Ten copper contact fingers in each pole of a 2000 A, 50 Hz circuit breaker rock on one common pin. A moulded cage carries the pin and swings about 20° at every operation.

Measured from the pole's middle:
- Finger centres lie at 4.3, 17.2, 25.8, 34.4 and 43 mm on each side. Each finger is 8 mm thick with a 10 mm eye.
- The cage has 10.2 mm eyes in two webs, from 8.8 to 12.7 mm, and in two cheeks, from 47.5 to 54 mm.
- The pole's walls stand 58 mm out, and the pin must never rub on them.

The fingers rock about 6°. With the contacts open, each finger's spring gives 52 N at 34 mm above the pin, and its tail rests about 65 mm below: 52 + 52 x 34 / 65 = 79 N on the pin. A fault of 65 kA adds forces still to be tested. We need 12,000 a year.

The pin lies in the alternating field of 2000 A. Stainless steel 303 is hardly magnetic, so it heats less there than plain steel would. It also needs no plating, which the rocking fingers would wear off; it is only passivated.

It is cut from bright bar, grooved and ground to 9.95 mm. That leaves 0.05 mm of play in the fingers, whose position matters, and 0.25 mm in the cage.

The longest free span, between a web and a cheek, is 35 mm and holds four fingers. Their 316 N bend the pin with 316 x 35 / 8 = 1.4 N m, or about 14 MPa, so nearly all its strength is left for a fault.

A clip in an 8 mm groove at each end keeps the pin in place without any grip on the moulding. The grooves start 0.2 mm outside the cheeks. At 113.2 mm long, the pin ends 1.4 mm short of each wall.

The model, in OpenSCAD:

```openscad
// Finger pin.

$fn = 96;

PLAY = 0.05;  // comes off a running shaft
CAGE_HALF = 54;
lead = 0.4;

groove = 8;  // diameter under the clip
clip = 1;    // thickness of the clip

d = 10 - PLAY;
half = CAGE_HALF + 0.2;
groove_end = half + clip + 0.05;
end = half + 2.4;

// A round piece along z, with a clip's groove near each end.
rotate_extrude()
    polygon([
        [0, -end],
        [d / 2 - lead, -end],
        [d / 2, -end + lead],
        [d / 2, -groove_end],
        [groove / 2, -groove_end],
        [groove / 2, -half],
        [d / 2, -half],
        [d / 2, half],
        [groove / 2, half],
        [groove / 2, groove_end],
        [d / 2, groove_end],
        [d / 2, end - lead],
        [d / 2 - lead, end],
        [0, end]
    ]);
```
